A press tool of up to 650 kg is slung by rope loops from four points on its steel base plate, and any two of them must carry it, 3.2 kN each, whether the tool lies flat, hangs upside down or is being turned on edge. The point's foot sits on the plate's face, its middle 40 mm inside the edge, with room for a foot 60 mm wide along the edge and 79 mm across it. The loop, of rope up to 12 mm thick, hangs beyond the edge and must not slip off; the whole may stand out 70 mm past the plate. Oil and knocks are normal. The toolroom fits 48 a year.

A block, a round neck and a disc in one piece make a bollard that keeps the loop on as long as the rope pulls across the neck. If the tool hangs from two points on the same edge, their necks point up and a slack loop can ride over the disc, so there the loop must be choked round the neck. Cast steel gives that shape with little machining, and sand casting suits 48 a year. The mould parts through the neck's axis, with 2 degrees of draft.

The neck is 30 mm thick and 24 mm long. With the load at its far end, 3.2 kN × 24 mm gives 77 N·m and 29 MPa. The 54 mm disc stands 12 mm above the neck all round. It hangs lower than the foot, which works because it lies wholly beyond the plate's edge. Radii of 4 mm ease the neck into block and disc.

The foot is 52 × 78 × 40 mm. Two M8 screws, 38 mm apart in line with the neck, hold it. Lifting flat puts about 5.0 kN on the outer one, against some 22 kN of clamping force. Turned on edge, the tool can pull the rope along the plate's edge, 63 mm from the foot's middle, which twists the foot with 3.2 kN × 63 mm = 202 N·m. At a friction of 0.15 the screws grip with only 2 × 22 kN × 0.15 × 19 mm = 125 N·m, and with less when oily. On the screws alone the foot would slip until they bear sideways in their 9 mm holes, which can work them loose. So two hardened dowels, 10 mm thick and 60 mm long, stand midway between the screws and 30 mm apart across the neck's line. They run right through the foot and 20 mm into the plate; each takes about 6.9 kN, or 88 MPa in shear, even if oil leaves the screws no grip. The toolroom reams their holes through the screwed-down foot into the plate, so that they line up. The plate's designer is asked for these holes, 22 mm deep, each with a 6 mm hole on through the back to drive the dowel out. The dowelled foot's grip on edge is still to be tested.

CAD program (CadQuery, mm):

```python
"""Lifting lug."""

from math import radians, tan
import cadquery as cq


def both(*places):
    """Each place on both sides of the x axis."""
    return [(x, side * y) for x, y in places for side in (-1, 1)]


CLEAR = {6: 6.6, 8: 9, 10: 11}
DRAFT = 2
LUG_SCREWS = both((0, 19))
LUG_DOWELS, LUG_DOWEL_D = [(-15, 0), (15, 0)], 10  # they keep the foot from twisting when the tool is turned on edge
LUG_W, LUG_L, LUG_H, LUG_ROUND = 52, 78, 40, 4
LUG_NECK_D, LUG_NECK_L, LUG_DISC_D, LUG_DISC_T = 30, 24, 54, 14


def make_lug_casting(stock=0):
    """The parting lies on z = 0 and the disc points to +y."""
    neck, disc = LUG_L / 2 + LUG_NECK_L, LUG_L / 2 + LUG_NECK_L + LUG_DISC_T
    block = (
        cq.Workplane("XY")
        .placeSketch(cq.Sketch().rect(LUG_W, LUG_L).vertices().fillet(LUG_ROUND))
        .extrude(LUG_H / 2 + stock, both=True, taper=DRAFT)
    )
    half = (
        cq.Sketch()
        .polygon([
            (0, LUG_L / 2 - 2), (LUG_NECK_D / 2 + 4, LUG_L / 2 - 2), (LUG_NECK_D / 2, LUG_L / 2 + 2), (LUG_NECK_D / 2, neck - 2),
            (LUG_DISC_D / 2, neck), (LUG_DISC_D / 2, disc), (0, disc), (0, LUG_L / 2 - 2),
        ])
        .vertices(cq.selectors.BoxSelector((1, LUG_L / 2, -1), (LUG_DISC_D, disc + 1, 1)))
        .fillet(LUG_ROUND)
    )
    head = cq.Workplane("XY").placeSketch(half).revolve(360, (0, 0, 0), (0, 1, 0))

    # the disc's face is drafted both ways from the parting
    reach = LUG_DISC_D
    low = disc - reach * tan(radians(DRAFT))
    draft = (
        cq.Workplane("YZ")
        .polyline([(disc, 0), (low, reach), (disc + 5, reach), (disc + 5, -reach), (low, -reach)])
        .close()
        .extrude(LUG_DISC_D, both=True)
    )
    return block.union(head.cut(draft))


screw_holes = cq.Workplane("XY").pushPoints(LUG_SCREWS).circle(CLEAR[8] / 2).extrude(LUG_H, both=True)
# reamed together with the plate's, once the foot is screwed down
dowel_holes = cq.Workplane("XY").pushPoints(LUG_DOWELS).circle(LUG_DOWEL_D / 2).extrude(LUG_H, both=True)

result = make_lug_casting().cut(screw_holes).cut(dowel_holes)
```
